A wheel of our mobile base runs on its own axle, and this piece holds that axle's two bearings behind the box wall.

Take z = 0 at the wall's outer face, outward positive. The wall is 4 mm thick with a 32.3 mm hole and four 4.5 mm holes on a 44 mm circle. The two 6001 bearings (12 x 28 x 8) sit at z = -36 to -28 and -10 to -2. The wheel's hub, 16.5 mm across, touches the outer bearing's inner ring at z = -2. A gear motor closes the back at z = -38. It has a spigot 27.9 mm across and 2 mm high, and M4 threads in line with the wall's holes.

The wheel load is up to 170 N at z = 44. The box floor lies 48 mm below the axis. Dust and floor dirt are to be expected. 60 a year.

With the load 50 mm outside the outer bearing and 26 mm between bearing centres, the inner bearing takes 170 x 50 / 26 = 330 N and the outer one 500 N. Both are light for a 6001. Alignment matters more, so one straight bore of 27.98 mm, cut in a single chucking, seats both with a light press.

The bore ends at z = -2 in a shoulder with a 24 mm opening. It stops the outer bearing and clears the wheel's hub. From the back, the motor's spigot shuts the inner bearing in, so no rings or grooves are needed. A lead-in at the back starts the bearings.

The carrier itself doesn't keep dirt out: the 24 mm opening leaves a gap of 3.75 mm round the wheel's hub, straight onto the outer bearing. Open bearings would soon grind themselves rough there, so both are bought sealed, as 6001-2RS, which are also 12 x 28 x 8. Their rubber seals cost a little drag, and keep the grease in.

I turn it from 6061-T6 bar. The body is 52 mm across, which leaves metal round the four 4.5 mm through holes. Long screws then clamp wall, carrier and motor together. The 32 mm pilot centres the piece in the wall.

The part in CadQuery (millimetres):

```python
"""Bearing carrier. Seats two 6001-2RS bearings, sealed against floor dirt; the gear motor's spigot shuts them in."""

import math
import cadquery as cq

CLEAR = {2.2: 2.6, 2.9: 3.4, 3: 3.4, 3.5: 4, 4: 4.5, 4.2: 4.8, 6: 6.6}     # screw: clearance hole
TIGHT = 0.02


def polar(radius, angle, centre=(0, 0)):
    turn = math.radians(angle)
    return (centre[0] + radius * math.cos(turn), centre[1] + radius * math.sin(turn))


WALL_T = 4
AXLE_Z = (-70, -36, -26, -10, -2, 65, 80)            # tail, bearing, collar, bearing, wheel, thread, end
CARRIER_D, CARRIER_PILOT_D, CARRIER_Z = 52, 32, -38
CARRIER_SCREWS = [polar(22, 45 + 90 * i) for i in range(4)]
BEARINGS = {608: (8, 12.5, 22, 7), 6001: (12, 17.1, 28, 8), 6003: (17, 22.8, 35, 10)}


def turned(profile):
    """Revolves a profile of (diameter, z) about z."""
    points = [(d / 2, z) for d, z in profile]
    return cq.Workplane("XZ").polyline(points).close().revolve(360, (0, 0), (0, 1))


CARRIER_OUTSIDE = [(CARRIER_D - 1, CARRIER_Z), (CARRIER_D, CARRIER_Z + 0.5), (CARRIER_D, -WALL_T),
                   (CARRIER_PILOT_D, -WALL_T), (CARRIER_PILOT_D, -0.5), (CARRIER_PILOT_D - 1, 0)]
CARRIER_INSIDE = [(24, 0), (24, AXLE_Z[4]), (BEARINGS[6001][2] - TIGHT, AXLE_Z[4]),
                  (BEARINGS[6001][2] - TIGHT, CARRIER_Z + 0.5), (BEARINGS[6001][2] + 1, CARRIER_Z)]

screw_holes = (
    cq.Workplane("XY")
    .pushPoints(CARRIER_SCREWS)
    .circle(CLEAR[4] / 2)
    .extrude(CARRIER_Z)
)
carrier = turned(CARRIER_OUTSIDE + CARRIER_INSIDE).cut(screw_holes)

result = carrier
```
